Two piston rods must push and pull a slide's table through this part, which also carries tools on its front. Measure y from the centre line, z from the mounting plane and depth from the table's front face.

- Rods: y ±22, z 17.5, each 491 N at 10 bar. Each ends in a sleeve with a 10 mm neck, 4.15 long, and a 16 mm flange behind. In front are a 12 mm washer and an M6 cap head, ending 11.75 mm ahead of the table. The neck needs 0.25 mm of radial room.
- Table: M5 threads at y ±41.5, z 53 and y ±28, z 42; 4 mm dowels at y ±41.5, z 42, standing out 5 mm. Its top, at z 60, is a tool face.
- Front tools: M6 at y ±20, z 30 and 50; 12 mm sleeves at y 0, z 20 and 40.

Nothing may rub on the mounting plane. We build 1,500 a year.

The rods push well below the screws that hold the plate, so it works in bending. At the lower screw row, 982 N x 24.5 mm is 24 N m. With the holes taken out, about 64 mm of width is left at 12 mm thickness, and the stress is about 16 MPa. Thickness is set by the rod screws instead: 12 mm sinks their heads 0.25 mm below the front face.

It is milled from 6061-T6 and anodised. Outline and front holes are cut from the front, then the grip stock is faced off the back.

At each rod a 4 mm web stays between flange and washer, with a 10.5 mm hole for the 10 mm neck. One dowel has a round hole and the other a slot along y, so their spacing can't bind. Both are blind and shut the dowels in.

The plate spans z 2 to 59.5, clear of the mounting plane and below the top tool face.

CAD program (CadQuery, mm):

```python
"""Yoke.

x runs to the rear from the front face of the slide's body, which lies 3.5 mm behind the table's front face; y and z are as in the brief.
"""

import math
import cadquery as cq

CLEAR = {3: 3.4, 4: 4.5, 5: 5.5, 6: 6.6}
COUNTERBORE = {3: (6, 3.5), 4: (8, 4.5), 5: (9.5, 5.5)}  # across and deep, for socket cap screws
POINT = 140  # drill point
LEAD = 0.3  # chamfer at the mouth of a hole
SEAT_D, SEAT_DEEP = 12, 2.6  # H7, for 12 x 5 centring sleeves; the depth counts from the plate's front face
ACCESS_D = 11
WIDTH = 104
BORE_Y, BORE_Z = 22, 17.5
GAP = 3.5  # from yoke to body
TABLE_X0 = -GAP
TOOL_Y = 20
YOKE_T, YOKE_Z0, YOKE_Z1, YOKE_CHAMFER = 12, 2, 59.5, 1.5
YOKE_X = TABLE_X0 - YOKE_T
YOKE_SCREWS = ((-41.5, 53), (-28, 42), (28, 42), (41.5, 53))  # y, z
DOWELS = ((-41.5, 42), (41.5, 42))
DOWEL_D = 4
DOWEL_SLOT_L, DOWEL_SLOT_W, YOKE_DOWEL_DEEP = 5, DOWEL_D + 0.03, 6  # a blind hole and a blind slot, which shut the dowels in
YOKE_TOOL_Z, YOKE_SEAT_Z = (30, 50), (20, 40)  # M6 on 40 x 20 and two centring seats
YOKE_WEB, YOKE_ROD_HOLE, YOKE_ROD_RECESS = 4, 10.5, 13.5
BOTH = (-1, 1)


def point_length(d):
    return d / 2 / math.tan(math.radians(POINT / 2))


def hole_form(*steps, point=True):
    """A hole down from z = 0 through steps of (diameter, depth), with a chamfered mouth and the drill's point."""
    mouth, (last_d, last_deep) = steps[0][0] / 2, steps[-1]
    points, top = [(0, 0), (mouth + LEAD, 0)], LEAD
    for d, deep in steps:
        points += [(d / 2, -top), *([(d / 2, -deep)] if deep > top else [])]
        top = deep
    points.append((0, -last_deep - (point_length(last_d) if point else 0)))
    return cq.Workplane("XZ").polyline(points).close().revolve(360, (0, 0), (0, 1)).val()


def through(d, deep):
    return hole_form((d, deep), point=False)


def counterbored(screw, deep):
    return hole_form(COUNTERBORE[screw], (CLEAR[screw], deep), point=False)


def centring_seat(deep=SEAT_DEEP):
    return hole_form((SEAT_D, deep), (ACCESS_D, deep))


def holes(face, points, form):
    """The form sunk into a face at each of the points."""
    return cq.Workplane(face).pushPoints(points).eachpoint(lambda loc: form.moved(loc), True)


# the front is seen from outside, so its local x is -y; its hole patterns are symmetrical about y = 0
FRONT = cq.Plane(origin=(YOKE_X, 0, 0), xDir=(0, -1, 0), normal=(-1, 0, 0))
REAR = cq.Plane(origin=(TABLE_X0, 0, 0), xDir=(0, 1, 0), normal=(1, 0, 0))

RODS = [(side * BORE_Y, BORE_Z) for side in BOTH]

yoke = (
    cq.Workplane("XY", origin=(YOKE_X, 0, YOKE_Z0))
    .box(YOKE_T, WIDTH, YOKE_Z1 - YOKE_Z0, centered=(False, True, False))
    .edges("|X and >Z")
    .chamfer(YOKE_CHAMFER)
)

# screws, dowels and rod couplings
dowel_hole = hole_form((DOWEL_D, YOKE_DOWEL_DEEP), (DOWEL_D - 0.2, YOKE_DOWEL_DEEP + 1))
dowel_slot = (
    cq.Workplane(REAR)
    .center(*DOWELS[1])
    .slot2D(DOWEL_SLOT_L, DOWEL_SLOT_W)
    .extrude(-YOKE_DOWEL_DEEP)
)
rod_recess = hole_form((YOKE_ROD_RECESS, YOKE_T - YOKE_WEB), (YOKE_ROD_HOLE, YOKE_T), point=False)
yoke = (
    yoke.cut(holes(FRONT, YOKE_SCREWS, counterbored(5, YOKE_T)))
    .cut(holes(REAR, [DOWELS[0]], dowel_hole))
    .cut(dowel_slot)
    .cut(holes(FRONT, RODS, rod_recess))
    .cut(holes(REAR, RODS, through(YOKE_ROD_HOLE, YOKE_WEB)))
)

# tool face
yoke = yoke.cut(
    holes(FRONT, [(side * TOOL_Y, z) for side in BOTH for z in YOKE_TOOL_Z], through(6, YOKE_T))
).cut(holes(FRONT, [(0, z) for z in YOKE_SEAT_Z], centring_seat()))

result = yoke
```
